Neighbouring cells of a 51.2 V battery are joined in series by a conductor that carries 200 A through a full discharge in a 35 °C room, while no cell may pass 55 °C. It lies on two flat poles of 16 mm diameter with M6 studs, nominally 73.7 mm apart; cell thickness varies, and an extra foam pad in a row of thin cells can widen one pitch by 2 mm. Sideways from the poles' line there are 27 mm to the steel frame and 30 mm to a hold-down bar's rubber edging, and the next pole in line, 73.7 mm further on, belongs to another junction; a year's kits take 42,000.

At 42,000 a year a compound die pays, so the link is a flat blank, pierced and cut in one stroke from ETP copper. It is then plated with 5 µm of nickel, which keeps the contact faces from tarnishing.

The section is 28 × 2.5 mm, or 70 mm², which gives 200 / 70 = 2.9 A/mm². Beside a slot 53.5 mm² remain, at 3.7 A/mm². Between the studs the resistance is 0.0175 × 0.0737 / 70 = 18 microhms, so a link loses 0.7 W and adds little heat to the cells.

Each hole is a slot, 6.6 mm wide and 8.5 mm long. On a 6 mm stud that gives 1.25 mm either way, so the two slots together accept a pitch up to 2.5 mm longer or shorter and don't pull on the poles. The length of 100 mm leaves 13 mm beyond each slot's centre, enough to cover the whole pole face at either end of the slot. The 28 mm width leaves 13 mm to the frame.

The part in OpenSCAD (millimetres):

```openscad
// Series link.

$fn = 96;

CLEAR_M6 = 6.6;  // clearance hole for M6
CELL_T = 71.7;
PAD_GAP = 2;
CELL_PITCH = CELL_T + PAD_GAP;
LINK_L = 100;
LINK_W = 28;
LINK_T = 2.5;
LINK_R = 3;
LINK_SLOT = 8.5;

// Slot along y, by its overall length
module slot(length, width) {
    hull()
        for (s = [-1, 1])
            translate([0, s * (length - width) / 2])
                circle(d = width);
}

module link() {
    linear_extrude(LINK_T)
        difference() {
            offset(r = LINK_R)
                square([LINK_W - 2 * LINK_R, LINK_L - 2 * LINK_R], center = true);
            for (s = [-1, 1])
                translate([0, s * CELL_PITCH / 2])
                    slot(LINK_SLOT, CLEAR_M6);
        }
}

link();
```
